A tyre for a small indoor vehicle's drive wheel, on painted floors that it must not mark; 600 a year.

It sits for good on a steel rim, 72 mm across and 34 mm wide. The rim has two grooves, 3 mm wide and 0.8 mm deep, starting 3 and 28 mm from its inner edge. It is knurled between them and painted with a bonding primer.

The wheel turns at 170 rpm, and the vehicle must still do 0.7 m/s when the tyre is worn. It carries 774 N, briefly 1,548 N, with 60 N m at peak, and it scrubs sideways whenever the vehicle steers. Above the wheel a gear passes 51 mm from the axle. A fixed wall stands 1 mm inside the rim's inner edge.

Scrubbing under load on painted floors suggests polyurethane, here a TPU of 95 Shore A. It is injected straight onto the primed rim, so it needs no separate fitting and fills the grooves as two ribs.

Speed sets how far it may wear: 0.7 m/s at 170 rpm needs 79 mm. New, it measures 85 mm, which gives 3 mm to wear off a layer 6.5 mm thick and leaves 8.5 mm to the gear above.

The bond works hardest where the tyre meets the floor. At 60 N m the rim's surface carries 60 / 0.036 = 1.7 kN, and so soft a layer passes most of it on near the contact patch, over roughly 20 mm of the rim's girth: 1,700 / (20 × 34) = 2.5 MPa. A sound bond of polyurethane to primed steel holds 5 MPa or more, and the knurl and the ribs back it up, but the primer must cover the whole rim, as a bare patch would come loose first.

The tread is as wide as the rim, so it stays 1 mm off the wall. Its edges are chamfered 2.5 mm and rounded, so that steering does not tear at a sharp corner. The mould parts at the inner shoulder and is gated on the inner side, which keeps the running face free of seams.

The part in CadQuery (millimetres):

```python
"""Tread."""

import cadquery as cq

WHEEL_D = 85
WHEEL_W = 34
TREAD_CHAMFER = 2.5
TREAD_BLEND = 1.5
RIM_D = 72
RIM_GROOVES = (3, 28)
RIM_GROOVE_W = 3
RIM_GROOVE_DEPTH = 0.8


def rim_groove(z):
    return (
        cq.Workplane("XY", origin=(0, 0, z))
        .circle(RIM_D / 2)
        .circle(RIM_D / 2 - RIM_GROOVE_DEPTH)
        .extrude(RIM_GROOVE_W)
    )


tread = (
    cq.Workplane("XY")
    .circle(WHEEL_D / 2)
    .extrude(WHEEL_W)
    .edges("%CIRCLE")
    .chamfer(TREAD_CHAMFER)
    .edges("%CIRCLE")
    .fillet(TREAD_BLEND)
    .cut(cq.Workplane("XY").circle(RIM_D / 2).extrude(WHEEL_W))
)

for z in RIM_GROOVES:
    tread = tread.union(rim_groove(z))

result = tread
```
